- Carries the circuit boards in the pressure tube of an underwater drone, and leads the motor drivers' heat to the tube wall.
- Datum: the tube's axis and the inner face of the rear cap. Distances run forward.
- Tube bore: 63.5 mm. It slides on over the finished electronics.
- Rear cap: two M2.5 threads, 8.7 mm either side and 2 mm below the axis, tightened from the front. Its rim, 57 mm inside, stands 6 mm forward of the inner face. In that face, 8 mm fittings sit midway between the sides, 4 mm above and 11.5 mm below the axis, and 12 mm cable holes 19 mm either side and 11 mm below it; all stay clear. An 8 mm hole 9.5 mm to starboard and 22 mm below the axis leads to the relief valve and must stay open to the air in the tube.
- Camera carrier: its flat back lies at 240 mm, with two screw holes 10.5 mm either side and 13.2 mm below the axis.
- Boards: undersides 16 mm below the axis. Holes 13.5 mm either side, at 25.5, 80 and 134.5 mm (motor drivers) and at 171 and 219 mm (control).
- The drivers' heat leaves through the underside of their board.
- Dry air inside, cold water outside. One per drone, 2,000 a year.

Boards, cap and carrier meet this part in three directions, and heat has to cross it. One bent sheet does all of that: 5052-H32 aluminium, 1.52 mm thick, laser-cut and folded on a brake.

The floor lies 22 mm below the axis, which leaves about 4.5 mm under the driver board for soft thermal pads. Along both sides, lips 8.5 mm long rise at 50 degrees. Their outer faces pass 30.6 mm from the axis, so a 1.5 mm pad on each is squeezed about 0.4 mm against the tube and hands over the heat. The bare metal clears the bore, and the tube slides on over the pads, which need a slip film for it.

Two tabs at each end stand square to the axis. The front ones end 8.4 mm below it, so a driver passes over them to the rear screws. The starboard rear tab crosses the relief valve's hole, but its bend keeps it off the cap up to 18.9 mm below the axis. So it shuts only the top 0.9 mm of the hole, and the half below the floor is open. The ten board holes and the two front ones are 4.2 mm, for self-clinching standoffs and nuts, because 1.52 mm of sheet holds too little thread.

The part in build123d (millimetres):

```python
"""Tray.

x runs aft from the drone's nose, so the rear cap's inner face is at x = 292 and the brief's distances are 292 - x. y runs to starboard and z up, both from the tube's axis.
"""

import math
from build123d import *

SIDES = (-1, 1)  # port, starboard
DRAFT = 0.6
REAR_FLOOR = 292
TRAY_T, TRAY_Z, TRAY_X, TRAY_HALF, TRAY_BEND = 1.52, -22, 52, 21.5, 1.6
TRAY_LIP, TRAY_LIP_ANGLE, TRAY_LIP_X = 8.5, 50, (62, 276)
FORE_TAB, AFT_TAB = (10.5, -13.2, 9.6), (8.7, -2, 8)  # y and z of the hole, width; a driver reaches the aft screws over the fore tabs
STANDOFF_D = 4.2
HOLE_Y = 13.5
DRIVE_X = 212
DRIVE_HOLES = (-54.5, 0, 54.5)
CONTROL_X = 97
CONTROL_HOLES = (-24, 24)
BASE = (Align.CENTER, Align.CENTER, Align.MIN)


def polar(radius, angle):
    return radius * math.cos(math.radians(angle)), radius * math.sin(math.radians(angle))


def both(points):
    return [(x, side * y) for x, y in points for side in SIDES]


STANDOFFS = both([*((CONTROL_X + x, HOLE_Y) for x in CONTROL_HOLES), *((DRIVE_X + x, HOLE_Y) for x in DRIVE_HOLES)])


def turned(*profile):
    """A profile of (radius, z), revolved."""
    with BuildPart() as body:
        with BuildSketch(Plane.XZ):
            Polygon(*profile, align=None)
        revolve(axis=Axis.Z)
    return body.part


def pin(x, y, d, z0, z1, draft=DRAFT, turn=-110):
    """A drafted round that is d across at z0 and grows toward z1."""
    return Pos(x, y) * Rot(Z=turn) * turned((0, z0), (d / 2, z0), (d / 2 + abs(z1 - z0) * math.tan(math.radians(draft)), z1), (0, z1))


def along(y=0, z=0, x=0, turn=0):
    """The place of a round piece whose axis runs aft."""
    return Pos(x, y, z) * Plane.YZ.location * Rot(Z=turn)


def rod(d, x0, x1, y=0, z=0):
    return along(y, z) * pin(0, 0, d, x0, x1, 0)


def tabs(x, way, tab, hole_d, root):
    """Two tabs, bent up from an end of the tray; x is their outer face, way points into the sheet, and root is where its lips end."""
    (y, hole_z, width), z, t = tab, TRAY_Z, TRAY_T
    top = hole_z + width / 2
    with BuildPart() as body:
        with BuildSketch(*(Plane.XZ.offset(side * y) for side in SIDES)) as section:
            Polygon((x, z), (root, z), (root, z + t), (x + way * t, z + t), (x + way * t, top), (x, top), align=None)
            fillet(section.vertices().sort_by_distance((x, z, 0))[0], t + TRAY_BEND)
            fillet(section.vertices().sort_by_distance((x + way * t, z + t, 0))[0], TRAY_BEND)
        extrude(amount=width / 2, both=True)
        with Locations(((x + way * TAB_ROOT + root) / 2, 0, z)):
            Box(abs(root - x) - TAB_ROOT, 2 * y, t, align=BASE)
        add([rod(hole_d, x - 3, x + 3, side * y, hole_z) for side in SIDES], mode=Mode.SUBTRACT)
    return body.part


TAB_ROOT, TAB_HOLE = 5, 2.9  # the root runs from a tab's outer face to the sheet's end

corner, lip = Vector(TRAY_HALF, TRAY_Z), Vector(*polar(TRAY_LIP, TRAY_LIP_ANGLE))
inner = corner + Vector(-TRAY_T * math.tan(math.radians(TRAY_LIP_ANGLE / 2)), TRAY_T)
half = [corner, corner + lip, corner + lip + Vector(*polar(TRAY_T, TRAY_LIP_ANGLE + 90)), inner]
with BuildPart() as body:
    with BuildSketch(Plane.YZ.offset(TRAY_LIP_X[0])) as section:
        Polygon(*((p.X, p.Y) for p in half), *((-p.X, p.Y) for p in half[::-1]), align=None)
        for at, radius in ((corner, TRAY_BEND + TRAY_T), (inner, TRAY_BEND)):
            fillet([section.vertices().sort_by_distance((side * at.X, at.Y, 0))[0] for side in SIDES], radius)
    extrude(amount=TRAY_LIP_X[1] - TRAY_LIP_X[0])
    add([tabs(TRAY_X, 1, FORE_TAB, STANDOFF_D, TRAY_LIP_X[0]), tabs(REAR_FLOOR, -1, AFT_TAB, TAB_HOLE, TRAY_LIP_X[1])])
    with Locations(*STANDOFFS):
        Hole(STANDOFF_D / 2)

result = body.part
```
